- Job: stiffen the 2 mm steel side wall of a small vehicle's welded hull where a wheel's axle mount is bolted on, and give its bolts a thread.
- Datum: the axle's centre, seen on the inside of the wall.
- Mount: a round boss of 60 mm comes through the wall at the datum. Four M8 x 25 bolts come from outside at x ±30, y +57 and x ±30, y -30. They pass 14 mm of mount and wall first.
- Hull: the floor's inner face is at y -56. A deck ledge is at y +121, with a 2 mm bend radius under it.
- The hull's sloping end passes 33 mm beside the datum at the floor, and 44 mm beside it 16 mm higher. It is on the left at some wheels and on the right at others.
- Load: 2.8 kN upward at the wheel, 77 mm outside the wall.
- 800 a year. The bolts must line up after welding.

The wheel puts 2.8 kN x 77 mm = 216 N m into a 2 mm wall, which would flex and can't hold an M8 thread. I weld on an 8 mm S355 plate. That gives one bolt diameter of thread, and the 25 mm bolts come through by 3 mm.

The plate stands on the floor at y -56 and ends at +119, just under the ledge's bend. The moment so reaches the folded edges and doesn't stay in the flat wall. It is 82 mm wide, which leaves 10 mm of metal beside the 62 mm hole for the boss.

The lower corners are cut off by 16 mm, because a square corner 41 mm out would hit the sloping end. Cutting both sides makes one plate fit all four wheels.

The blank is laser-cut. The four holes are drilled and tapped after welding, through the wall's own holes, so heat can't move them out of line.

The model, in CadQuery:

```python
"""Doubler. Takes the mount's four M8 bolts, and leads the axle's moment into keel and ledge"""

import cadquery as cq

SIDES = (-1, 1)
TYRE_R = 168
SHEET, BEND_R = 2, 2
HULL_TOP = 291
KEEL_Z = 110
CROSS_TOP = HULL_TOP - SHEET
MOUNT_CORNER = 16
MOUNT_BOLTS = [(s * 30, v) for v in (57, -30) for s in SIDES]
BOSS_HOLE = 62
DOUBLER_T, DOUBLER_W = 8, 82


def mirrored(half):
    """A whole outline from the points of its right half."""
    return [*half, *[(-x, y) for x, y in reversed(half) if x]]


def mount_outline(width, up, down):
    x, c = width / 2, MOUNT_CORNER
    return mirrored([(x - c, -down), (x, c - down), (x, up - c / 2), (x - c / 2, up)])


plate = (
    cq.Workplane("XY")
    .polyline(mount_outline(DOUBLER_W, CROSS_TOP - BEND_R - TYRE_R, TYRE_R - KEEL_Z - SHEET))
    .close()
    .extrude(DOUBLER_T)
    .edges("|Z")
    .fillet(3)
    .faces(">Z")
    .workplane(origin=(0, 0, 0))
    .hole(BOSS_HOLE)
    .faces(">Z")
    .workplane(origin=(0, 0, 0))
    .pushPoints(MOUNT_BOLTS)
    .hole(8)
)

result = plate
```
